Receives the pin that locks a rotating axis at level. Depth is measured from the turning part's face.

- Pin: hardened steel, 3.5 mm, tapering to 2.9 mm over its last 2.2 mm. Withdrawn, its tip is 2.5 mm above the face; it travels 3 mm to its seat, and its stroke of 3.5 mm leaves 0.5 mm to spare. It must seat on its taper without play, pressed by only 1.5 N.
- Turning part: aluminium, 5.3 mm through hole, 3 mm thick at the thinner of two places. The hole may lie up to 0.15 mm off the pin's axis.
- Load: up to 214 N sideways.
- Thousands of lockings, in clean air, without oil.
- Two per table, 200 a year.

The pin sinks deeper to take up even wear, and its spare 0.5 mm covers 0.14 mm on the diameter. Uneven wear becomes play at level, so the bush is 420 stainless, turned, hardened, and ground in its cone.

The cone has the pin's own taper, 0.6 mm in 2.2 mm. It narrows to a 3 mm bore, wider than the pin's 2.9 mm tip, so the pin always stops on the cone and never on its end. A short chamfer at the mouth opens to 4 mm and guides the pin in.

A 7 mm head stands 1.5 mm above the face. It brings the cone up to meet the pin after 3 mm, sets the depth, and still leaves 1 mm to the withdrawn pin.

Below it, the 5 mm body floats 0.15 mm each way in its hole, so it can be set in epoxy round the seated pin. It is 3 mm long, flush with the thinner part. Pressed sideways through the epoxy, 214 N over 5 × 3 mm is 14 MPa.

CAD program (build123d, mm):

```python
"""Lock bush. Z = 0 is the top of its head, 1.5 mm above the turning part's face; the pin comes from +Z."""

from build123d import *

LEAD_IN = 0.3
LINK_U = -9  # the turning part's face, on the same scale as LOCK_TIP_U, the withdrawn pin's tip
LOCK_PIN_D = 3.5
LOCK_STROKE = 3  # the pin's travel to its seat, 0.5 short of its full stroke
LOCK_TIP_U = -6.5
LOCK_TIP_D, LOCK_CONE_L = 2.9, 2.2  # the pin's taper, which is pressed into the bush's, without play
BUSH_D = 5
BUSH_L = 4.5
BUSH_BORE = 3
BUSH_HEAD_D = 7
BUSH_HEAD_T = 1.5
LOCK_TAPER = (LOCK_PIN_D - LOCK_TIP_D) / LOCK_CONE_L
BUSH_MOUTH = LOCK_TIP_D + LOCK_TAPER * (LINK_U + BUSH_HEAD_T - LOCK_TIP_U + LOCK_STROKE)
BUSH_CONE_L = (BUSH_MOUTH - BUSH_BORE) / LOCK_TAPER


def section(*corners):
    """Half the section of a round piece, from (diameter, z) corners."""
    with BuildSketch(Plane.XZ) as half:
        Polygon(*[(d / 2, z) for d, z in corners], align=None)
    return half.sketch


with BuildPart() as bush:
    c = LEAD_IN
    revolve(section((BUSH_BORE, -BUSH_L), (BUSH_D - 2 * c, -BUSH_L), (BUSH_D, c - BUSH_L), (BUSH_D, -BUSH_HEAD_T), (BUSH_HEAD_D, -BUSH_HEAD_T), (BUSH_HEAD_D, 0),
                    (BUSH_MOUTH + (2 - LOCK_TAPER) * c, 0), (BUSH_MOUTH - LOCK_TAPER * c, -c), (BUSH_BORE, -BUSH_CONE_L)), Axis.Z)

result = bush.part
```
